In a small reaction wheel, the motor's stator sits in a 38 mm bore and needs something on top to hold it down. The same piece must catch the outer ring of the ball bearing above, should its 60 N preload spring ever push it down. Heights count from the stator's top face. The stator is 38 mm outside and 21 mm inside. The rotor, 20 mm across, ends at height 0, and a 12 mm shaft runs on upward; both spin. The bearing, 22 mm outside, and the spigot of the cap around it both begin at 6.2 mm. Only the bearing's outer ring may be touched. Launch adds 11 g on the 85 g stator. The wheel runs closed, and eight pieces are needed a year.

The piece is a plain ring that fills the space between stator and bearing. At 37.9 mm outside it drops into the 38 mm bore and leaves 0.05 mm all round for adhesive. Bonding is enough: the spring's 60 N only pushes it onto the stator, and the stator's own 11 g load is 9 N.

It is 6 mm high, so the bearing normally floats 0.2 mm above it. The 19 mm bore leaves a ledge 1.5 mm wide under the 22 mm outer ring, and stays well clear of the shaft.

That bore is smaller than the rotor, so the underside flares at 45° to 24 mm. The rotor's edge then has 2 mm of room sideways and 1.4 mm to the slope.

Aluminium 6061 is ample for these loads. All the shapes are round, so the ring is turned and bored from bar, parted off and faced.

The model, in CadQuery:

```python
"""Stator clamp."""

import cadquery as cq

STATOR = (38, 21, 18)
ROTOR = (20, 12, 18)
CLAMP_H = 6
STATOR_CLAMP = [
    (ROTOR[0] / 2 + 2, 0),
    (STATOR[0] / 2 - 0.05 - 0.5, 0),
    (STATOR[0] / 2 - 0.05, 0.5),
    (STATOR[0] / 2 - 0.05, CLAMP_H),
    (9.5, CLAMP_H),
    (9.5, 2.5),
]

result = cq.Workplane("XZ").polyline(STATOR_CLAMP).close().revolve(360, (0, 0, 0), (0, 1, 0))
```
